Design the cap that closes the spout of a hand-pumped reagent dispenser between uses. Heights are measured down from the underside of the spout's 12 mm flange.

- The spout has an external M7 × 1 thread from 0 to 6 mm.
- Below it stands an FEP jet, tapering from 4 mm diameter at 6.2 mm to 2.6 mm at its tip, 10.2 mm down. The cap must seal on this taper, not on the tip's edge.
- It must hold 1 bar, in case someone pumps with it on. Fingers tighten it to about 40 N mm.
- A tether's eye stays on the cap while the cap turns. The eye has a lip 0.8 mm thick with a 9.3 mm opening, its underside at 2.9 mm, in an 11 mm recess. The eye can rise only 0.2 mm before it meets the flange.
- A flask may stand 32 mm below the flange.
- It meets drops of bleach and ethanol, and is autoclaved at 121 °C, unscrewed.
- 20,000 a year.

The seal has to land before anything else does. A short cone inside the cap, 2.8 to 3.4 mm in diameter, has the jet's own taper and meets it above the tip. From there the cap could rise another 0.9 mm before it clamps the tether's eye against the flange, and 1 mm before its rim lands.

Tightening to 40 N mm presses the cone with about 12 N, at a friction of 0.25 in the thread and on the steep cone. One bar on the 8.9 mm² inside the seal pushes back with only 0.9 N.

The tether's lip runs in a groove 9 mm in diameter and 1.6 mm high, so the cap turns and rises freely. The groove leaves 1 mm of wall outside the thread. A 10 mm rim with a sloped top lets the eye snap on and keeps it there in normal use.

Injection-moulded PP bears the reagents and 121 °C; an unscrewing core forms the thread. The grip is hollow below the jet, because a solid one up to 8 mm thick would sink as it cools. Six shallow flutes help the fingers.

The part in CadQuery (millimetres):

```python
"""Closure cap. Its cone seals round the jet before its rim lands.

The solid's origin is at the cap's foot, Z up; the flange's underside is 22.2 above it.
The _Z constants and CLOSURE_TOP count up from the foot of the dispenser's bottle, where that underside is at 132.2.
"""

import cadquery as cq

TUBE_D = 4
TUBE_END_Z = 126
JET_D = 2.6
JET_L = 4
JET_Z = TUBE_END_Z - JET_L
NOZZLE_D = 7
NOZZLE_L = 6
NOZZLE_Z = 132.2
CLOSURE_Z, CLOSURE_TOP, CLOSURE_D, CLOSURE_NECK_D, CLOSURE_BEAD_Z, CLOSURE_BEAD_D = 110, 131.2, 10, 9, 124, 11.6
EYE_Z = 128.7
EYE_LIP = 0.8
EYE_RECESS = 0.6  # under the lip: room for the cap's shoulder, 0.1 below it as drawn, if the cone seals higher


def profile(points):
    """A closed outline; a third number rounds that corner."""
    corners = [p[:2] for p in points]
    outline = cq.Sketch().polygon(corners + corners[:1])
    for x, y, radius in (p for p in points if len(p) == 3):
        outline = outline.reset().vertices(cq.selectors.NearestToPointSelector((x, y, 0))).fillet(radius)
    return outline.reset()


top, bead, eye, tip, thread = (z - CLOSURE_Z for z in (CLOSURE_TOP, CLOSURE_BEAD_Z, EYE_Z, JET_Z, NOZZLE_Z - NOZZLE_L - 1))
r, neck_r, barb = CLOSURE_D / 2, CLOSURE_NECK_D / 2, eye + EYE_RECESS + EYE_LIP + 0.1
seat = [((JET_D + (TUBE_D - JET_D) * up / JET_L) / 2, tip + up) for up in (2.2, 0.6)]
outline = profile([(0, 0), (2.7, 0, 1), (4, bead - 1.3), (CLOSURE_BEAD_D / 2, bead - 1.1, 0.8), (CLOSURE_BEAD_D / 2, bead + 1.1, 0.6), (r, bead + 1.3), (r, eye - 0.1), (neck_r, eye - 0.1), (neck_r, barb), (r, barb),
                   (r, barb + 0.5), (neck_r, top), (NOZZLE_D / 2, top), (NOZZLE_D / 2, thread), (TUBE_D / 2 + 0.5, thread), *seat, (1.2, 1.8), (0, 1.8)])
cap = cq.Workplane("XZ").placeSketch(outline).revolve(360, (0, 0, 0), (0, 1, 0))

flute = (
    cq.Workplane(obj=cq.Solid.makeCone(0.9, 0.6, bead - 2))
    .rotate((0, 0, 0), (0, 1, 0), 5.5)
    .translate((3.3, 0, 0))
)
for i in range(6):
    cap = cap.cut(flute.rotate((0, 0, 0), (0, 0, 1), 60 * i))

result = cap
```
